- Main deck of a cleaning robot's frame: top at z 260, mm above the floor. x is left, y rearward from the drive axle.
- Rails 6 thick stand under it at x ±178 to ±184, y −408 to 220. Upright plates on top bring down 480 N from full tanks.
- M5 screws: battery (17.5 kg) at x −193 and 153, y −150 and −30; bumper ±246, −394; skirt ±205, 232.
- Units with two M4 screws each, as x/y/half pitch along y: 135/−300/82, −130/−360/30, −130/−278/32, 170/120/48, −150/84/42, −228/−30/24, −205/−385/32, −205/−303/32, 100/150/32, −118/180/38, −207/172/38. The last two need a 40 opening below.
- Two actuators enter from below, 44 × 82 in section, at y −304 and 120.
- Hoses: 16 grommets at −252/−146 and 195/−171. Cables pass down; the suction hose passes near y 200.
- Covers leave x ±267 between y −300 and −50.
- Damp; 1,500 a year.

This is a flat part with many holes, so it is laser cut from S235, which welds to the rails and upright plates. At 5 mm the plate is thick enough to tap directly: an M5 thread of 0.8 pitch gets six turns, an M4 of 0.7 seven. No nuts are needed underneath, where rails and moving parts leave little reach. The threads are drilled and tapped in a jig.

The outline is 530 mm wide between y −300 and −50, 2 mm inside the covers on each side, and tapers toward both ends. Two windows of 52 × 90 let the actuators through with 4 mm to spare on each side. A window of 150 × 56 at y 200 gives the suction hose room to move. Six smaller rounded windows pass cables. The plate is coated with the welded frame.

CAD program (CadQuery, mm):

```python
"""Floor plate."""

import math
import cadquery as cq

FLOOR_Z = 255
FLOOR_T = 5
BUMPER_POSTS = [(s * 246, -394) for s in (-1, 1)]
SKIRT_POSTS = [(s * 205, 232) for s in (-1, 1)]


def both(half):
    """An outline from its half at positive x."""
    return [*half, *[(-x, y) for x, y in half[::-1]]]


def four(dx, dy, x=0, y=0):
    return [(x + s * dx, y + t * dy) for s in (-1, 1) for t in (-1, 1)]


def circle_of(d, angles, x=0, y=0):
    return [(x + d / 2 * math.cos(math.radians(a)), y + d / 2 * math.sin(math.radians(a))) for a in angles]


LINK_L = 150
LINK_SWING = 8
LINK_REACH = LINK_L * math.cos(math.radians(LINK_SWING))
RAM_OFFSET = 30
HANGER_Y = {"deck": -106.5, "squeegee": -78}
AWAY = {"deck": -1, "squeegee": 1}
FORK_Y = {k: HANGER_Y[k] + AWAY[k] * LINK_REACH for k in AWAY}
RAM_Y = {k: FORK_Y[k] + AWAY[k] * RAM_OFFSET for k in AWAY}
BATTERY_X, BATTERY_Y, BATTERY_FEET = -20, -90, four(173, 60)
BATTERY_SCREWS = [(x + BATTERY_X, y + BATTERY_Y) for x, y in BATTERY_FEET]
ON_FLOOR = {"Traction driver": (135, -300, 82), "Contactor": (-130, -360, 30), "Fuse holder": (-130, -278, 32), "Converter": (170, 120, 48), "Pump": (-150, 84, 42),
            "Water valve": (-228, -30, 24),
            "Cleaning fuse": (-205, -385, 32), "Logic fuse": (-205, -303, 32), "Charge diode": (100, 150, 32), "Speaker": (-118, 180, 38)}
TANK_L = 186
CLEAN_Y, DIRTY_Y = -265, -77
AIR_PORTS = (0, -110)
ELBOW_REACH = 100
BLOWER_AT = (AIR_PORTS[1], DIRTY_Y + TANK_L / 2 + ELBOW_REACH)
BLOWER_TURN = 60
OUTLET_L = 88
EXHAUST_BEND = 24
EXHAUST_AT, = circle_of(2 * (OUTLET_L + EXHAUST_BEND), [90 + BLOWER_TURN], *BLOWER_AT)
ON_FLOOR["Silencer"] = (*EXHAUST_AT, 38)
HOSE_HOLE = (-252, -146)
SPILL_AT = (195, (CLEAN_Y + DIRTY_Y) / 2)


def floor_screws(name):
    x, y, reach = ON_FLOOR[name]
    return [(x, y - reach), (x, y + reach)]


def window(x, y, w, h, r):
    """A cutter for an opening with rounded corners."""
    return cq.Workplane("XY", origin=(x, y, FLOOR_Z)).rect(w, h).extrude(FLOOR_T).edges("|Z").fillet(r)


plate = (
    cq.Workplane("XY", origin=(0, 0, FLOOR_Z))
    .polyline(both([(246, -437), (258, -395), (265, -300), (265, -50), (232, 248)]))
    .close()
    .extrude(FLOOR_T)
    .edges("|Z")
    .fillet(10)
)

WINDOWS = [
    *[(0, RAM_Y[k] + AWAY[k] * 19, 52, 90, 6) for k in AWAY],
    (0, 200, 150, 56, 24),
    *[(s * 130, -198, 60, 26, 12) for s in (-1, 1)],
    *[(s * 85, 32, 36, 26, 12) for s in (-1, 1)],
    *[(s * 65, -400, 44, 26, 12) for s in (-1, 1)],
]
for opening in WINDOWS:
    plate = plate.cut(window(*opening))

result = (
    plate.faces(">Z").workplane(origin=(0, 0, 0))
    .pushPoints(BUMPER_POSTS + SKIRT_POSTS + BATTERY_SCREWS).hole(5)
    .faces(">Z").workplane(origin=(0, 0, 0))
    .pushPoints([ON_FLOOR["Speaker"][:2], EXHAUST_AT]).hole(40)
    .faces(">Z").workplane(origin=(0, 0, 0))
    .pushPoints([p for name in ON_FLOOR for p in floor_screws(name)]).hole(4)
    .faces(">Z").workplane(origin=(0, 0, 0))
    .pushPoints([HOSE_HOLE, SPILL_AT]).hole(16)
)
```
